Slings and rings up to 15 mm thick hang from this hook under a crane scale rated 4,450 N, with no set allowed at 6,700 N and no break below 13,400 N. Its eye swings on a 10 mm pin in a fork slot 11 mm wide, whose top lies 18.5 mm above the pin's axis. Measured from the eye's centre, with the opening to the front, a spring latch turns on a 3 mm rivet 13 mm forward and 21 mm down; the latch reaches 31 mm below the rivet to shut against the inside of the tip, and its two spring coils begin 2.25 mm to either side of the hook's middle plane; 20,000 a year are needed, for outdoor use.

The hook is drop forged from 42CrMo4, hardened, tempered and zinc plated. Forging gives each section the thickness it needs, and one flat parting in the middle plane serves the whole shape.

The bowl's lowest point lies under the eye, so the back takes the most bending in the shank. There it is 18.5 mm deep and 15 mm thick: 4,450 x 20 / 520 = 170 MPa, or about 275 MPa with curvature and direct pull. The egg-shaped section puts more metal toward the inside, where the tension is highest.

The eye is a ring of 9 mm section round an 18 mm hole. It has 1 mm a side in the slot and, hanging on the pin, stays 4.5 mm below its top.

The latch boss is 4 mm thick to fit between the coils, with a 3.2 mm hole drilled through. It has 7 degrees of draft and runs into the neck with R8, since a sharp corner there would be a notch in tension. The tip flares outward to guide a sling in.

The part in CadQuery (millimetres):

```python
"""Hook."""

import cadquery as cq

HOOK_EYE_D = 18
HOOK_RING_D = 9
HOOK_BLEND = 6
HOOK_CROWN = 0.38  # the egg-shaped section is thickest at this share of its depth
HOOK_ROWS = [  # inner edge, outer edge, thickness
    ((9.5, -11.5), (-12, -9.5), 6),
    ((5, -18), (-12.5, -15.5), 10),
    ((2, -25), (-13, -22), 10.5),
    ((-1, -32), (-15, -27), 11),
    ((-5.5, -40), (-22.5, -33), 13.5),
    ((-9.5, -48), (-28, -43), 14.5),
    ((-11, -56), (-29.5, -56), 15),
    ((-10, -62.5), (-25.5, -71), 15),
    ((-6, -68), (-14.5, -83), 15),
    ((1, -69.5), (0.5, -87.5), 14.5),
    ((7.5, -67.5), (14.5, -83), 13.5),
    ((12.5, -62.5), (23.5, -72), 12),
    ((16.5, -56), (27.5, -61.5), 10.5),
    ((21, -49), (30, -53.5), 9),
    ((25.5, -43), (32.5, -47.5), 7.5),
    ((29.5, -40), (34.5, -44), 6),
    ((33, -39.5), (34.5, -41), 2),
]
PIVOT, PIVOT_D, BOSS_R, BOSS_T, BOSS_BLEND, FORGE_DRAFT = (13, -21), 3.2, 4.5, 4, 8, 7
BOSS_ROOT = (2.5, PIVOT[1] - BOSS_R)  # blended, so that the boss leaves no notch in the neck's tension side
BOSS_WEB = [BOSS_ROOT, (-2, -33), (-6, -30), (-3, -13), (6, -12), (12, -1), (PIVOT[0] + BOSS_R, -1)]


def latch_boss():
    nose = (PIVOT[0] + BOSS_R, PIVOT[1] - BOSS_R)  # corner that is rounded about the pivot
    profile = (
        cq.Sketch()
        .polygon([*BOSS_WEB, nose, BOSS_ROOT])
        .vertices(cq.selectors.NearestToPointSelector(nose))
        .fillet(BOSS_R)
        .reset()
        .vertices(cq.selectors.NearestToPointSelector(BOSS_ROOT))
        .fillet(BOSS_BLEND)
        .reset()
    )
    return (
        cq.Workplane("XY")
        .placeSketch(profile)
        .extrude(BOSS_T / 2, taper=FORGE_DRAFT)
        .faces(">Z")
        .edges()
        .fillet(1.2)
        .mirror("XY", union=True)
    )


def hook_forging():
    sections = []
    for inner, outer, thick in HOOK_ROWS:
        across = cq.Vector(*outer) - cq.Vector(*inner)
        crown = cq.Vector(*inner) + across * HOOK_CROWN
        section = (
            cq.Workplane(cq.Plane(crown, across, across.cross(cq.Vector(0, 0, 1))))
            .ellipseArc(across.Length * (1 - HOOK_CROWN), thick / 2, -90, 90, startAtCurrent=False)
            .moveTo(0, 0)
            .ellipseArc(across.Length * HOOK_CROWN, thick / 2, 90, 270, startAtCurrent=False)
            .wire()
        )
        sections.append(section.val())

    eye = cq.Workplane(
        obj=cq.Solid.makeTorus((HOOK_EYE_D + HOOK_RING_D) / 2, HOOK_RING_D / 2)
    ).rotate((0, 0, 0), (0, 0, 1), 90)

    return (
        cq.Workplane(obj=cq.Solid.makeLoft(sections))
        .union(eye)
        # the seam between the neck and the eye
        .edges(cq.selectors.BoxSelector((-18, -20, -8), (18, -5, 8), boundingbox=True))
        .fillet(HOOK_BLEND)
        .union(latch_boss())
    )


pivot_hole = cq.Workplane("XY").moveTo(*PIVOT).circle(PIVOT_D / 2).extrude(BOSS_T, both=True)

result = hook_forging().cut(pivot_hole)
```
